- Spacer between a carrier plate and the housing that it lifts. Hoses and fittings need the height between them.
- The two faces are parallel and 62 mm apart. All four spacers in a set must match, or the housing tilts.
- One M5 screw, 80 mm long, runs up through the carrier and this piece into a thread in the housing.
- The carrier's arm is 22 mm wide, with the screw on its middle. Along the arm, the housing's edge is 10 mm from the screw.
- The lifting force is 200 N over four spacers.
- Outdoors, wet. 48 a year.

The lifting load is only 50 N each; what counts is that the screw can be tightened hard and that all four end up equally long. A block sawn from 6061-T6 flat bar, with both ends faced to 62 mm, does that cheaply.

The section is 22 × 12 mm. It fills the arm's width, which gives a broad foot, and stays 4 mm inside the housing's edge. A 5.5 mm hole runs through the middle and leaves 3.2 mm of wall at the thinnest place.

The remaining area is 264 − 24 = 240 mm². A tightening force of 4 kN presses it with 17 MPa, far below what the alloy bears, so the joint stays tight.

The part in CadQuery (millimetres):

```python
"""Head post."""

import cadquery as cq

LEG_W = 22
POST_DEPTH = 12
POST_L = 62
CLEAR = {3: 3.4, 4: 4.5, 5: 5.5, 6: 6.6, 10: 10.5}

length = POST_L

post = (
    cq.Workplane("XY")
    .box(LEG_W, POST_DEPTH, length, centered=(True, True, False))
    .faces(">Z")
    .workplane()
    .hole(CLEAR[5])
)

result = post
```
